Each digit of a prosthetic hand is driven by a small worm, and this part guides the worm's 2.95 mm journal and takes its thrust when the digit opens. It is fixed in a steel sleeve with a 5 mm bore; from the sleeve's end face, the worm's 4.4 mm shoulder runs 0.83 mm above, a coupling turns 2.17 mm below, and a 7 mm chamber surrounds the space over the face. The thrust is at most 175 N at 375 rpm, for about a second at a time, and 720 N standing still in a knock; the space is greased, and 750 pieces are made a year.

A ball bearing for a 3 mm journal wouldn't stand 720 N in this room, so I choose a plain flanged bush in phosphor bronze, turned and reamed in one chucking so that flange and bore are square.

The flange is 6.5 mm across and 0.8 mm thick. It rests on the sleeve's face and leaves the worm 0.03 mm of its float. The worm's shoulder is narrower than the sleeve's bore, so the flange carries the thrust out to the steel in shear: 57 MPa round the shank in the knock, which bronze stands. After the bore's lead-in, shoulder and flange share 6.65 mm²: 26 MPa running and 108 MPa in the knock. The first is high for bronze, but it lasts a second and in grease.

The shank is 5.03 mm, a press fit, and reaches 1.9 mm into the sleeve, short of the coupling. The 3 mm bore gives the journal 0.05 mm of play, of which pressing takes part.

The part in FreeCAD (millimetres):

```python
"""Thrust bush. z = 0 is the flange's running face, 0.8 above the sleeve's end face; the worm is toward +Z, and the shank points to -Z."""

import math
import FreeCAD as App
import Part
from FreeCAD import Vector

LEAD_IN = 0.3
WORM_JOURNALS = (3, 2.5)
WORM_BUSH_D = 5
THRUST_FLANGE = (6.5, 0.8)
THRUST_L = 2.7
BUSH_PRESS = 0.03


def turned(profile):
    """A solid about Z from corners (diameter, z)."""
    points = [Vector(d / 2, 0, z) for d, z in profile]
    face = Part.Face(Part.makePolygon(points + points[:1]))
    return face.revolve(Vector(0, 0, 0), Vector(0, 0, 1), 360)


def broken(profile, *corners, by=LEAD_IN):
    """A turned profile with these corners chamfered."""
    out = []
    for k, (d, z) in enumerate(profile):
        if k in corners:
            for other in (profile[k - 1], profile[(k + 1) % len(profile)]):
                f = by / math.hypot((other[0] - d) / 2, other[1] - z)
                out.append((d + (other[0] - d) * f, z + (other[1] - z) * f))
        else:
            out.append((d, z))
    return out


BUSH_EDGE = 0.15
THRUST_PROFILE = broken([(WORM_JOURNALS[0], -THRUST_L), (WORM_BUSH_D + BUSH_PRESS, -THRUST_L), (WORM_BUSH_D + BUSH_PRESS, -THRUST_FLANGE[1]), (THRUST_FLANGE[0], -THRUST_FLANGE[1]),
                         (THRUST_FLANGE[0], 0), (WORM_JOURNALS[0], 0)], 1, 5, by=BUSH_EDGE)

bush = turned(THRUST_PROFILE)

result = bush
Part.show(result)
```
